An upright support for a glass titration cell, on which a clamp slides by hand. Heights are from the top face of the socket that it stands in.

- Socket: M8 thread, with 15 mm of free depth. The support must seat on the top face and be tightened or removed with a spanner.
- Clamp: a 10.1 mm bore, 15 mm long. In its lowest place it covers heights 49 to 64 mm, and it must rise at least 120 mm from there while fully engaged. It comes off at the top. A steel M5 screw bears on the support's side.
- Cell and contents: 0.6 kg, 79 mm from the axis.
- Sideways pull at the top: 15 N, without a lasting bend.
- Overall height: no more than 230 mm.
- Methanol splashes and frequent wiping.
- One per instrument, 1,000 instruments a year.

The clamp's bore calls for a 10 mm rod, which is bright bar at its own diameter, so the sliding surface needs only polishing. Length follows from the lift: 64 + 120 = 184 mm is the least, and 209 mm gives 145 mm of lift.

The foot is turned to an M8 thread, 12 mm long. A relief, 6.2 mm across, lets the 10 mm shoulder seat flat on the socket. That relief is the weakest section: 15 N x 212 mm / 23.4 mm³ = 136 MPa. Stainless 303 yields at about 190 MPa or more, so the rod springs back. The cell's own weight adds 5.9 x 79 / 23.4 = 20 MPa.

Two milled flats, 8 mm apart, take a spanner. They sit about 11 mm up, below the clamp's lowest place. A 0.8 mm chamfer at the top guides the clamp on. Stainless 303 turns cleanly and stands the splashes.

CAD program (OpenSCAD, mm):

```openscad
// Stand rod.

$fn = 96;

rod_d = 10;
rod_l = 209;
rod_chamfer = 0.8;
// M8
rod_thread = 8;
rod_thread_l = 12;
rod_relief_d = 6.2;
rod_relief_l = 2.65;
// for a spanner: across, their middle, length and run-out
rod_flats = 8;
rod_flats_z = 11;
rod_flats_l = 8;
rod_flats_r = 5;

r = rod_d / 2;
t = rod_thread / 2;
relief = rod_relief_d / 2;

module slot(length, radius) {
    hull()
        for (side = [-1, 1])
            translate([0, side * length / 2])
                circle(radius);
}

difference() {
    rotate_extrude()
        polygon([
            [0, -rod_thread_l],
            [t - rod_chamfer, -rod_thread_l],
            [t, rod_chamfer - rod_thread_l],
            [t, -rod_relief_l],
            [relief, -rod_relief_l],
            [relief, 0],
            [r, 0],
            [r, rod_l - rod_chamfer],
            [r - rod_chamfer, rod_l],
            [0, rod_l]
        ]);

    rotate([90, 0, 0])
        linear_extrude(2 * r, center = true)
            for (side = [-1, 1])
                translate([side * (rod_flats / 2 + rod_flats_r), rod_flats_z])
                    slot(rod_flats_l, rod_flats_r);
}
```
